The left half of an engine hood opens for service and lets in the fan's air. Lengths run back from the cover ahead of it, heights down from the hood's top, widths from the centre line.

- Room: 888 long, to a hoop behind. The hood's fixed middle ends 240 out. The side frame's outer face is 448 out, the neighbouring covers' 450, with a 150 shoulder.
- The panel below starts 279 down in front and rises 4.3 degrees to the rear.
- Two hinges at 218 and 668, axis 241 out and 7 above the top; each has two M6 screws 44 apart, 25 outward of the axis. Together they hold 12 Nm, and the door must stay where it is left.
- Latch, centre at 136, 203 down: body 84 x 36, a bolt that reaches 28 below the centre and goes in through the same window, two M6 screws 112 apart.
- A guide block on two M6 screws at 688 and 733, 180 down.
- Mesh lies behind the air openings.
- 40 a year.

The frame and the neighbouring covers leave 2 mm, so the door is 2 mm DC01 sheet. It is laser cut and rolled to the 150 mm shoulder, which needs no press tool for 40 a year. The rolled shoulder also stiffens it lengthwise.

It measures 884 mm, with a 2 mm seam at each end and 2 mm along the fixed middle. The lower edge rises 4.3 degrees with the panel under it.

Air enters through 28 slots across the shoulder, each 12 mm wide and about 115 mm long, with 18 mm of metal between them. The flat side below stays free of slots, for latch and guide. The latch's window is 88 x 50 mm. It ends 25 mm below the latch's centre, and the bolt reaches 28; but body and bolt together are only 46 mm high, so the latch goes in held 5 mm high, then drops to its screw holes.

The sheet weighs about 4.7 kg, with its centre 0.17 m from the hinges: 8 Nm at worst. Latch, guide and mesh bring that to about 9 Nm, under the hinges' 12 Nm.

The model, in build123d:

```python
"""Left hood door, in the machine's axes: x runs to the rear, y to the right, so the door lies at negative y, and z up.

The brief's lengths start at x = 1182, and its heights run down from z = 1345.
"""

import functools
import itertools
import math
from build123d import *
from build123d.topology import SkipClean

DC01 = "steel DC01"
BLACK = "#1b1d24 paint"


def sin(angle):
    return math.sin(math.radians(angle))


def cos(angle):
    return math.cos(math.radians(angle))


def tan(angle):
    return math.tan(math.radians(angle))


def polar(reach, angle, about=(0, 0)):
    return about[0] + reach * cos(angle), about[1] + reach * sin(angle)


def grid(us, vs):
    return list(itertools.product(us, vs))


def rectangle(u0, u1, v0, v1, r=0):
    return [(u0, v0, r), (u1, v0, r), (u1, v1, r), (u0, v1, r)]


def heading(a, b):
    return math.degrees(math.atan2(b[1] - a[1], b[0] - a[0]))


CLEAR = {3: 3.4, 5: 5.5, 6: 6.6, 8: 9, 10: 11, 12: 13.5, 16: 17.5, 20: 22}
HOOD_Y, SKIN, SHOULDER = 450, 2, 150
REAR_HOOP_X = 2070
HOOD_X = 1184
HOOD_Z = 1345
SEAM = 2
HOOD_BOLTS = [(1870, 1165), (1915, 1165)]
HANDLE = (1318, 1142)
HANDLE_SCREWS = (-56, 56)
HANDLE_BOLTS = [(HANDLE[0] + x, HANDLE[1]) for x in HANDLE_SCREWS]
SPINE_HALF = 240
HINGE_X = (1400, 1850)
HINGE_Y = SPINE_HALF + SEAM / 2
HINGE_SCREWS, HINGE_REACH = (-22, 22), 25  # along the axis, and to each side of it
DOOR_VENTS = range(28, 850, 30)
DOOR_VENT_SPAN = (22, 66)
VENT_WIDTH = 12


def listed(title, make, **entry):
    make = functools.cache(make)
    make.title, make.entry = title, entry
    return make


def title_of(make):
    return make.__name__.removeprefix("make_").replace("_", " ").capitalize()


def made(material, finish, **more):
    return lambda make: listed(title_of(make), make, folder=make.__name__.removeprefix("make_"), material=material, finish=finish, **more)


def rounded(points):
    """A closed wire through corners (u, v) or (u, v, radius)."""
    corners, turns = [Vector(p[0], p[1]) for p in points], []
    for k, (here, point) in enumerate(zip(corners, points)):
        if len(point) < 3 or not point[2]:
            turns.append((here, here))
            continue
        back, on = (corners[k - 1] - here).normalized(), (corners[(k + 1) % len(points)] - here).normalized()
        half, r = back.get_angle(on) / 2, point[2]
        turns.append((here + back * (r / tan(half)), here + (back + on).normalized() * (r / sin(half) - r), here + on * (r / tan(half))))
    edges = []
    for k, turn in enumerate(turns):
        run = turn[0] - turns[k - 1][-1]
        assert run.dot(corners[k] - corners[k - 1]) > -1e-6, f"the radii before {points[k]} overlap"
        if run.length > 1e-6:
            edges.append(Edge.make_line(turns[k - 1][-1], turn[0]))
        if len(turn) == 3:
            edges.append(Edge.make_three_point_arc(*turn))
    return Wire(edges)


def beside(line, by):
    """The line of corners (u, v, radius) moved to its left."""
    ways = [(Vector(*b[:2]) - Vector(*a[:2])).normalized() for a, b in zip(line, line[1:])]
    moved = []
    for point, a, b in zip(line, ways[:1] + ways, ways + ways[-1:]):
        shift = (a + b) * (by / (1 + a.dot(b)))
        radius = point[2] - math.copysign(1, a.cross(b).Z) * by if len(point) > 2 else 0
        moved.append((point[0] - shift.Y, point[1] + shift.X, max(radius, 0)))
    return moved


def profile(outline, holes=None, slots=(), windows=(), plane=Plane.XZ):
    """A sketch: an outline (or a diameter), less holes {d: spots}, slots (from, to, width) and windows."""
    with BuildSketch(plane) as sketch:
        if isinstance(outline, list):
            add(Face(rounded(outline)))
        else:
            Circle(outline / 2)
        for d, spots in (holes or {}).items():
            with Locations(*spots):
                Circle(d / 2, mode=Mode.SUBTRACT)
        openings = [*windows, *(slot(*s) for s in slots)]
        if openings:
            add([Face(rounded(opening)) for opening in openings], mode=Mode.SUBTRACT)
    return sketch.sketch


def slot(a, b, width):
    way, reach = heading(a, b), width / math.sqrt(2)
    return [(*polar(reach, way + turn, end), width / 2) for end, turn in ((b, -45), (b, 45), (a, 135), (a, 225))]


def rod(d, a, b):
    return Solid.make_cylinder(d / 2, (Vector(b) - Vector(a)).length, Plane(a, z_dir=Vector(b) - Vector(a)))


def hood_edge(x):
    """The height of the door's lower edge, 4 mm above the panel below."""
    return 1070 + (x - HOOD_X) * tan(4.3)


def arch(half, t, foot, top, r):
    """The section of a hoop or hood, from its outside."""
    outside = [(-half, foot), (-half, top, r), (half, top, r), (half, foot)]
    return outside + beside(outside, -t)[::-1]


def bays(plane, foot, top, stations):
    """A cover's arch from station to station; each bay of its shoulders keeps a face of its own."""
    section = plane * Face(rounded(arch(HOOD_Y, SKIN, foot, top, SHOULDER)))
    return [Solid.extrude(section.translate(plane.z_dir * a), plane.z_dir * (b - a)) for a, b in zip(stations, stations[1:])]


def shoulder_slots(plane, top, spans, stations, width):
    """Slots round both shoulders of an arch that is drawn on plane."""
    centre = (HOOD_Y - SHOULDER, top - SHOULDER)
    sectors = [[polar(r, a, centre) for r, a in ((SHOULDER - 10, a0), (SHOULDER + 20, a0), (SHOULDER + 20, a1), (SHOULDER - 10, a1))]
               for a0, a1 in spans]
    return [Solid.extrude(plane.offset(at) * Face(rounded([(side * u, v) for u, v in sector])), plane.z_dir * width) for at in stations
            for sector in sectors for side in (1, -1)]


def hood_door(side):
    back, plane = REAR_HOOP_X - SEAM, Plane.YZ.offset(HOOD_X)
    outline = [(HOOD_X, hood_edge(HOOD_X)), (back, hood_edge(back)), (back, HOOD_Z + 10), (HOOD_X, HOOD_Z + 10)]
    inner = SPINE_HALF + SEAM
    with BuildPart() as part, SkipClean():
        add(bays(plane, 1050, HOOD_Z, [0, *DOOR_VENTS[2::2], back - HOOD_X]), clean=False)
        extrude(profile(outline, {CLEAR[6]: HOOD_BOLTS + HANDLE_BOLTS}, plane=Plane.XZ.offset(-side * inner),
                        windows=[rectangle(HANDLE[0] - 44, HANDLE[0] + 44, HANDLE[1] - 25, HANDLE[1] + 25, 6)]), -side * HOOD_Y, clean=False,
                mode=Mode.INTERSECT)
        add(shoulder_slots(plane, HOOD_Z, [DOOR_VENT_SPAN], DOOR_VENTS, VENT_WIDTH), clean=False, mode=Mode.SUBTRACT)
        add([Pos(x + along, side * (HINGE_Y + HINGE_REACH), HOOD_Z) * rod(CLEAR[6], (0, 0, -5), (0, 0, 5)) for x, along in grid(HINGE_X, HINGE_SCREWS)],
            clean=False, mode=Mode.SUBTRACT)
    return part.part


@made(DC01, BLACK)
def make_left_hood_door():
    return hood_door(-1)


result = make_left_hood_door()
```
